- **Job:** one of three equal pieces that together form the fixed collar of a folding stool and hinge its three legs. Each fills the space between two legs.
- **Datum:** the column's axis and the level of the leg pivots.
- **Column:** steel tube, 25 mm outside, with a bead that rests on the collar 10 mm above the pivots.
- **Legs:** bars 15 × 4 mm, 120° apart, on 5 mm rivets at 33 mm radius. Each runs in a 4.4 mm slot between this piece and the next, and swings from 7.5° to 40° off upright.
- **Load:** at worst a leg pushes 645 N up and 630 N inward, shared by both sides of its slot. Its foot stands 8 mm to one side, which twists the slot.
- **Surroundings:** damp rooms, visible, bright.
- **Number:** 150,000 a year.

Three identical pieces need one die, and neighbouring ears make each leg's fork without a separate bracket. I stamp and bend them from 2 mm S235 strip, which takes the 2 mm inside bends cold and welds well.

The middle wraps 61° of the tube. A 2.2 mm flat separates that arc from each root bend. From there a straight ear runs out on either side, 60° from the middle, to the rivet hole. The hole is 5.3 mm, which leaves room for error in the welding jig.

The piece is 20 mm high, so its top edge meets the bead. Each ear narrows to a round end of 8.5 mm radius. Half the upward push bends an ear at its root by 320 N × 17.5 mm on 133 mm³, only 42 MPa. The sideways twist is harder on it and could cause local yield, so a welded sample must be proof-loaded. Chrome follows welding.

The model, in CadQuery:

```python
"""Upper segment."""

from math import asin, atan2, copysign, cos, degrees, hypot, radians, sin
import cadquery as cq

SIDE_PLAY = 0.4
TUBE_D = 25
LEG_ANGLES = (-90, 30, 150)
PIVOT_R = 33  # from the column's axis
LEG_T = 4
COLLAR_T = 2
UPPER_H = 20
EAR_R = 8.5
COLLAR_BEND_R, COLLAR_LAND = 2, 2.2
EAR_ANGLE = 180 / len(LEG_ANGLES)  # from the middle of a segment
UPPER_FORK = LEG_T + SIDE_PLAY
EAR_HOLE = 5.3  # for the rivet, with room for the welding jig's error


def polar(r, angle, z=0):
    return (r * cos(radians(angle)), r * sin(radians(angle)), z)


def round_path(bore, fork):
    outer = COLLAR_BEND_R + COLLAR_T
    reach = bore / 2 + outer
    leave = asin((fork / 2 + outer) / hypot(reach, COLLAR_LAND)) + atan2(COLLAR_LAND, reach)  # from the ear to the arc
    ear = PIVOT_R + EAR_R - reach * cos(leave) - COLLAR_LAND * sin(leave)
    root = (degrees(leave) - 90, COLLAR_BEND_R)
    return [ear, root, COLLAR_LAND, (2 * (EAR_ANGLE - degrees(leave)), bore / 2), COLLAR_LAND, root, ear]


UPPER_PATH = round_path(TUBE_D, UPPER_FORK)


def strip_side(start, heading, path, thick, side):
    """Points along one side of the strip: both ends of the first flat, then each bend's middle and end and its flat's end."""
    across = cq.Vector(polar(side * thick / 2, heading + 90))
    at = start + cq.Vector(polar(path[0], heading))
    points = [start + across, at + across]
    for (angle, radius), length in zip(path[1::2], path[2::2]):
        r = copysign(radius + thick / 2, angle)
        centre = at + cq.Vector(polar(r, heading + 90))
        points.append(centre + cq.Vector(polar(r - side * thick / 2, heading + angle / 2 - 90)))
        heading += angle
        across = cq.Vector(polar(side * thick / 2, heading + 90))
        at = centre + cq.Vector(polar(r, heading - 90))
        points.append(at + across)
        at = at + cq.Vector(polar(length, heading))
        points.append(at + across)
    return [(p.x, p.y) for p in points]


def strip_section(start, heading, path, thick):
    left = strip_side(start, heading, path, thick, 1)
    right = strip_side(start, heading, path, thick, -1)
    section = cq.Workplane("XY").moveTo(*right[0])
    for points in (left, right[::-1]):
        section = section.lineTo(*points[0]).lineTo(*points[1])
        for middle, end, flat in zip(points[2::3], points[3::3], points[4::3]):
            section = section.threePointArc(middle, end).lineTo(*flat)
    return section.close()


def ear_flank(path, height):
    """Where an ear's straight flank leaves its root and touches its round tip, from the pivot."""
    root = (EAR_R - path[0], height / 2)
    touch = asin(EAR_R / hypot(*root)) + atan2(root[1], root[0]) - radians(90)
    return root, polar(EAR_R, degrees(touch))[:2]


path = UPPER_PATH
fork = UPPER_FORK
height = UPPER_H

tip = cq.Vector(polar(PIVOT_R + EAR_R, -EAR_ANGLE)) + cq.Vector(polar((fork + COLLAR_T) / 2, 90 - EAR_ANGLE))
(x0, y0), (x1, y1) = ear_flank(path, height)
part = strip_section(tip, 180 - EAR_ANGLE, path, COLLAR_T).extrude(height / 2, both=True)
for angle in (-EAR_ANGLE, EAR_ANGLE):
    plane = cq.Plane(origin=polar(PIVOT_R, angle), xDir=polar(1, angle), normal=polar(1, angle - 90))
    waste = (
        cq.Workplane(plane)
        .moveTo(x1, -y1)
        .lineTo(x0, -y0)
        .lineTo(x0, -height)
        .lineTo(height, -height)
        .lineTo(height, height)
        .lineTo(x0, height)
        .lineTo(x0, y0)
        .lineTo(x1, y1)
        .threePointArc((EAR_R, 0), (x1, -y1))
        .close()
        .extrude(fork + COLLAR_T, both=True)
    )
    hole = cq.Workplane(plane).circle(EAR_HOLE / 2).extrude(fork + COLLAR_T, both=True)
    part = part.cut(waste).cut(hole)

result = part
```
